This lower shell closes the body of a crash-prone drone, guides its slide-in battery and holds a downward sensor board; 60,000 are made a year. In mm from the aircraft's centre at floor level, y forward, it meets the frame at z 20.5, where six 2.86 screw bosses end at z 19.9, at x ±17, y ±6.6 and x ±5.8, y 36.4. The pack, 27 wide, enters from the rear, underside at z 9.9, shoulders stopping at y 15; the sensor board's underside is at z 8.1, with 1 mm screws at x ±9, y ±9.5, sensors at y 17.3, 8.5, 0 and −15.4, and a header that plugs into a board at z 23.9, both boards having guide holes (2.3 and 2.0) at x ±5.9, y 25.7. Lamps shine out sideways from y 16.6 to 22.8, through clear lenses glued into the shell between z 6.3 and 10.4, from x ±9.7 outward, and a 2 mm push pin works at x −16.3, y −0.8.

Weight and crashes call for a thin, tough shell, so it is injection-moulded nylon with 0.75 mm walls. All its room opens upward, and the wells for the screw heads open downward, so two mould halves are enough. The four side wells are tied to the wall by solid blocks. At the two front wells such blocks would fill the nose corners about 2.8 mm thick, which would sink, hold voids and slow the cooling. So each front well has a round wall of its own, and the corner beside it is cored out from above, which leaves about 0.8 mm round the well and along the shell's side. Only in front, where the well's wall merges with the nose, is the nylon up to about 1.5 mm thick, and a slight sink may remain there.

Six bosses can't all locate. The socket at (17, 6.6) is round and places the shell, the one at (−17, 6.6) is a slot 0.5 mm longer in x and stops it turning, and the other four are 0.5 mm wider.

The battery runs on two rails at z 9.8, between guides that leave it about 0.15 mm a side, and ends against two stops. Two 2.2 mm posts pass through the sensor board and rise to z 27.9 with pointed ends, so they lead the header into its socket by touch. The belly has an open window under each sensor. A sleeve guides the push pin, whose outer end lies in a shallow dimple.

CAD program (build123d, mm):

```python
"""Chassis."""

import functools
import math
from build123d import *

SEAM = 20.5  # where the frame meets the chassis
THIN = 0.75  # the shell's wall thickness
PLAY = 0.1
SHUT = 3  # degrees that the edge of a window or notch leans, where the mould's halves shut on each other
SHUT_SLOPE = math.tan(math.radians(SHUT))
NOSE = 39.4
FLOOR, BELLY, CHIN_Y, CHIN_Z = 6.3, 4.6, 32, 16
CHASSIS = [(8.7, -31, 3), (14.6, -18.4, 4), (19.3, -12.7, 5), (20.1, 0, 100), (19.3, 12.7, 5), (10.2, 24, 14), (10.2, NOSE, 3)]
BELLY_PLATE = [(3.2, -26, 1.2), (3.2, -21, 3), (12.8, -13, 3.5), (12.8, 13.5, 3.5), (3.2, 21.5, 3), (3.2, 34.3, 1.2)]
LABEL = (23, 22, 0.15)
FLOW_WINDOW, RANGE_WINDOW = (0, 7.4, 7.4, 0.5), (8.5, 9, 5.2, 1.5)
COLOUR_WINDOWS = [(17.3, 4.4, 6.6, 0.5), (-15.4, 4.4, 6.6, 0.5)]
FLOW_SLIT, RANGE_BEZEL = (0.7, 2.6), 0.5  # two grooves that trail from the flow window; the step round the range window
LAMP_X, LAMP_Y, LAMP_LONG, LAMP_TOP = 9.6, 16.6, 6.2, 10.4
LAMP_RIM, LAMP_RIM_HIGH = 0.8, 0.2  # a rim inside the wall round each lens, whose face leans by SHUT
PAIR_AT, PAIR_D, PAIR_DIMPLE = (-16.3, -0.8), 2, (4.6, 0.6)  # the button ends flush with the floor, in a dimple
PAIR_GUIDE = 12
CASE_SCREWS = [(x, y) for x in (17, -17) for y in (6.6, -6.6)] + [(5.8, 36.4), (-5.8, 36.4)]
SCREW_D = 1.4
PILOT = 0.8
BOSS_D = 3
WELL_D = 3.3
SMALL_D = 1
SPIGOT, SCREW_SEAT = 19.9, 18.7
DATUM_SOCKET, SLOT_SOCKET, SOCKET_FLOAT = CASE_SCREWS[0], CASE_SCREWS[2], 0.5  # float: how much longer the slot is, and how much wider the four
CASE_CLEAR = 1.8  # ISO 273 coarse
POST_X = 5.9
POST_D = 2.2
POST_TOP = 27.9
POST_POINT = 0.9
BELLY_Z = 8.1
BELLY_SCREWS = [(x, y) for x in (9, -9) for y in (9.5, -9.5)]
STACK_Y = 25.7
PACK_HALF = 13.5
PACK_LOW = 9.9
PACK_BACK = -25
PACK_FRONT = 15
RAIL_X = (11.75, 12.6)
GUIDE_X, GUIDE_TOP = (13.52, 14.35), 13  # side guides, which leave the pack 0.15 each way
MOUTH_Y = -18.5  # the chassis's walls end blunt here, at the sill, and not in a feather edge


def outline(corners, z=0.0, grow=0.0, rise=0.0):
    """A closed outline through corners (x, y, radius), anticlockwise, moved outward by grow, on the plane z + rise * x."""
    lift = lambda p: Vector(p.X, p.Y, z + rise * p.X)
    points, arcs = [Vector(x, y) for x, y, _ in corners], []
    for k, p in enumerate(points):
        a, b = (p - points[k - 1]).normalized(), (points[(k + 1) % len(points)] - p).normalized()
        turn = math.atan2(a.cross(b).Z, a.dot(b))
        side, inward = math.copysign(1, turn), (b - a).normalized()
        r = max(corners[k][2] + side * grow, 0.1)
        p = p - inward * (side * grow / math.cos(turn / 2))
        run = r * abs(math.tan(turn / 2))
        arcs.append([lift(q) for q in (p - a * run, p + inward * (r / math.cos(turn / 2) - r), p + b * run)])
    edges = []
    for arc, after in zip(arcs, arcs[1:] + arcs[:1]):
        edges += [Edge.make_three_point_arc(*arc), Edge.make_line(arc[2], after[0])]
    return Wire(edges)


def both_sides(half):
    """The right half of a symmetric outline, rear to front, completed by the left."""
    return half + [(-x, y, r) for x, y, r in reversed(half) if x]


def oblong(x0, x1, y0, y1, r=0.2):
    return [(x1, y0, r), (x1, y1, r), (x0, y1, r), (x0, y0, r)]


def drafted(corners, z0, z1, draft=1.0, grow=0.0):
    """A prism that has the outline at z0 and narrows toward z1."""
    return Solid.make_loft([outline(corners, z0, grow), outline(corners, z1, grow - abs(z1 - z0) * math.tan(math.radians(draft)))], ruled=True)


def pin(x, y, d, z0, z1, draft=0.7):
    """A round pin or boss of diameter d at z0 that narrows toward z1."""
    return Solid.make_cone(d / 2, d / 2 - abs(z1 - z0) * math.tan(math.radians(draft)), abs(z1 - z0), Plane((x, y, z0), z_dir=(0, 0, z1 - z0)))


def slab(x0, x1, y0, y1, z0, z1):
    return Solid.make_box(x1 - x0, y1 - y0, z1 - z0, Plane((x0, y0, z0)))


def prism(points, way):
    return Solid.extrude(Face(Wire.make_polygon(points)), way)


def with_mirror(*solids):
    return [*solids, *(s.mirror(Plane.YZ) for s in solids)]


def pilot_hole(x, y, z0, z1, d=SCREW_D):
    """The cored hole for a tapping screw, with its lead-in at z0."""
    way = math.copysign(1, z1 - z0)
    return pin(x, y, PILOT * d + 0.03, z0, z1, 0.55).fuse(pin(x, y, d + 0.1, z0, z0 + way * 0.22 * d, 35))


@functools.cache
def tub(wall=0.0):
    """The chassis filled, one wall inside its outside: drafted sides, a chin under the nose and a rounded bottom edge."""
    def level(z):
        back = max(CHIN_Z - z, 0) * (NOSE - CHIN_Y) / (CHIN_Z - FLOOR) + 0.25 * wall * (z <= CHIN_Z)
        return outline(both_sides(CHASSIS[:-1] + [(CHASSIS[-1][0] - 0.04 * (SEAM - z), NOSE - back, CHASSIS[-1][2])]), z, -wall - 0.016 * (SEAM - z))
    with BuildPart() as form:
        add(Solid.make_loft([level(z) for z in (FLOOR + wall, CHIN_Z, SEAM)], ruled=True))
        fillet(form.faces().sort_by(Axis.Z)[0].edges(), 1.3 - wall)
    return form.part


def belly_form(wall=0.0):
    with BuildPart() as form:
        add(drafted(both_sides(BELLY_PLATE), BELLY + wall, LAMP_TOP + 1 + wall, -7, -wall))
        fillet(form.faces().sort_by(Axis.Z)[0].edges(), 0.9 - 0.7 * wall)
    return form.part


def lamp_corner(play=0.0):
    return oblong(LAMP_X + play, LAMP_X + 9, LAMP_Y + play, LAMP_Y + LAMP_LONG - play, 0.3)


def lamp_pockets():
    return with_mirror(drafted(lamp_corner(), FLOOR, LAMP_TOP, 0.55))


def lamp_rims():
    top = LAMP_TOP + LAMP_RIM
    inside = drafted(both_sides(CHASSIS), top + 1, FLOOR - 1, SHUT, -THIN - LAMP_RIM_HIGH - 0.016 * (SEAM - top))
    return with_mirror(drafted(oblong(LAMP_X - LAMP_RIM, LAMP_X + 9, LAMP_Y - LAMP_RIM, LAMP_Y + LAMP_LONG + LAMP_RIM, 0.3), FLOOR, top).cut(inside))


def boss_socket(x, y):
    """The socket for one of the frame's bosses, with its lead-in."""
    d = BOSS_D if (x, y) in (DATUM_SOCKET, SLOT_SOCKET) else BOSS_D + SOCKET_FLOAT
    with BuildPart() as socket:
        for grow, deep, taper in ((0, SEAM - SPIGOT, 2), (0.5 if d == BOSS_D else 0.2, 0.3, 45)):
            with BuildSketch(Plane((x, y, SEAM))):
                if (x, y) == SLOT_SOCKET:
                    SlotCenterToCenter(SOCKET_FLOAT, d + grow)
                else:
                    Circle((d + grow) / 2)
            extrude(amount=-deep, taper=taper)
    return socket.part


@functools.cache
def chassis_features():
    """The chassis filled; its room, less all that stands in it; and what is cored from below."""
    label = oblong(-LABEL[0] / 2, LABEL[0] / 2, 0.4 - LABEL[1] / 2, 0.4 + LABEL[1] / 2, 1)
    with BuildPart() as whole:
        add([tub(), belly_form()])
    with BuildPart() as room:
        add([tub(THIN), belly_form(THIN) & slab(-20, 20, -30, 40, 0, FLOOR + THIN + 0.5), belly_form(THIN) & slab(-20, 20, 25, 40, 0, SEAM)])
        slot = lambda out, side: both_sides([(PACK_HALF + 3 + out, -40 - out, 0.3), (PACK_HALF + 3 + out, MOUTH_Y + out, 0.3), (PACK_HALF + side, MOUTH_Y + out, 0.1), (PACK_HALF + side, -10 + out, 0.3)])
        sill = PACK_LOW - PLAY
        add(Solid.make_loft([outline(slot(0, 0.22), sill), outline(slot((SEAM - sill) * SHUT_SLOPE, 0.35), SEAM)], ruled=True))  # battery slot
        add(lamp_rims(), mode=Mode.SUBTRACT)
        for x, y in CASE_SCREWS:  # screw wells, tied to the wall; the front two are round and merge with the nose, which leaves its corners hollow
            r, out = WELL_D / 2 + THIN + 0.15, math.copysign(1, x)
            add(drafted(oblong(*sorted((x - out * r, x + out * (r if y > CHIN_Y else 3 * r))), y - r, y + r, r - 0.1), FLOOR, SEAM, 0.55), mode=Mode.SUBTRACT)
        inner, outer = GUIDE_X
        for x, y in CASE_SCREWS[:4]:  # battery guides
            add(drafted(oblong(*sorted((x, math.copysign(inner, x))), y - 0.55, y + 0.55), FLOOR, SEAM - 1, 0.55), mode=Mode.SUBTRACT)
        well = CASE_SCREWS[1][1]
        mouth = [(outer, MOUTH_Y + 0.3, 0.2), (outer, well - 2, 0.2), (outer + 1, well - 2, 0.2), (outer + 1, well, 0.2), (inner, well, 0.2), (inner, MOUTH_Y + 2.5, 2), (inner + 0.2, MOUTH_Y + 0.3, 0.2)]
        add(with_mirror(drafted(mouth, FLOOR, GUIDE_TOP, 0.55), drafted(oblong(inner, outer, PACK_FRONT - 4, PACK_FRONT + 0.7), FLOOR, GUIDE_TOP, 0.55)), mode=Mode.SUBTRACT)
        add(with_mirror(drafted(oblong(*RAIL_X, PACK_BACK, PACK_FRONT + 0.5), BELLY, PACK_LOW - PLAY, 0.6)), mode=Mode.SUBTRACT)  # battery rails, level with the sill
        add(with_mirror(drafted(oblong(9, 17.5, PACK_FRONT + 0.02, PACK_FRONT + 1.1), BELLY, GUIDE_TOP, 0.6)), mode=Mode.SUBTRACT)  # battery stops
        add(drafted(label, BELLY + THIN - 0.1, BELLY + THIN + 0.2, 30, 0.8), mode=Mode.SUBTRACT)  # keeps the wall's thickness behind the label field
        add(with_mirror(pin(POST_X, STACK_Y, POST_D + 0.8, FLOOR, BELLY_Z, 2)), mode=Mode.SUBTRACT)
        for x, y in BELLY_SCREWS:
            add(pin(x, y, 2.5 * SMALL_D, BELLY, BELLY_Z, 1), mode=Mode.SUBTRACT)
        add(pin(*PAIR_AT, PAIR_D + 3 * PLAY + 2 * THIN, FLOOR, PAIR_GUIDE, 0.55), mode=Mode.SUBTRACT)
        add(pin(*PAIR_AT, PAIR_DIMPLE[0] + 2.2, FLOOR, FLOOR + PAIR_DIMPLE[1] + THIN, 30), mode=Mode.SUBTRACT)
        add([boss_socket(x, y) for x, y in CASE_SCREWS])
        add([pin(x, y, CASE_CLEAR + 0.05, SPIGOT, SCREW_SEAT, 1) for x, y in CASE_SCREWS])
        add([pilot_hole(x, y, BELLY_Z, BELLY + THIN + LABEL[2], SMALL_D) for x, y in BELLY_SCREWS])
    below = [pin(x, y, WELL_D + 0.15, BELLY, SCREW_SEAT, 0.55) for x, y in CASE_SCREWS]
    below += [drafted(oblong(-w / 2, w / 2, y - l / 2, y + l / 2, r), BELLY, FLOOR, 5) for y, w, l, r in (FLOW_WINDOW, RANGE_WINDOW, *COLOUR_WINDOWS)]
    below += [drafted(label, BELLY, BELLY + LABEL[2], 10)]
    below += with_mirror(prism([(LAMP_X, -LAMP_Y, FLOOR), (LAMP_X, -LAMP_Y - 6.5, FLOOR), (LAMP_X + 3.4, -LAMP_Y, FLOOR)], (0, 0, LABEL[2])))
    below += [pin(*PAIR_AT, PAIR_D + 3 * PLAY, FLOOR, PAIR_GUIDE, 0.55), pin(*PAIR_AT, PAIR_DIMPLE[0], FLOOR, FLOOR + PAIR_DIMPLE[1], 45)]
    (y, w, l, _), (wide, long), sunk = FLOW_WINDOW, FLOW_SLIT, BELLY + LABEL[2] + 0.15
    below += with_mirror(drafted(oblong(w / 2 - wide, w / 2 - 0.1, y - l / 2 - long, y - l / 2 + 0.6), BELLY, sunk, 10))
    y, w, l, r = RANGE_WINDOW
    below += [drafted(oblong(-w / 2, w / 2, y - l / 2, y + l / 2, r), BELLY, sunk, 10, RANGE_BEZEL)]
    return whole.part, room.part, below


def guide_posts():
    neck, lean = POST_TOP - POST_POINT, 0.55
    neck_d = POST_D - 2 * (neck - BELLY_Z) * math.tan(math.radians(lean))
    return with_mirror(pin(POST_X, STACK_Y, POST_D, BELLY_Z, neck, lean).fuse(pin(POST_X, STACK_Y, neck_d, neck, POST_TOP, 30)))


whole, room, below = chassis_features()
with BuildPart() as chassis:
    add(whole)
    add(room, mode=Mode.SUBTRACT)
    add(below + lamp_pockets(), mode=Mode.SUBTRACT)
    add(guide_posts())

result = chassis.part
```
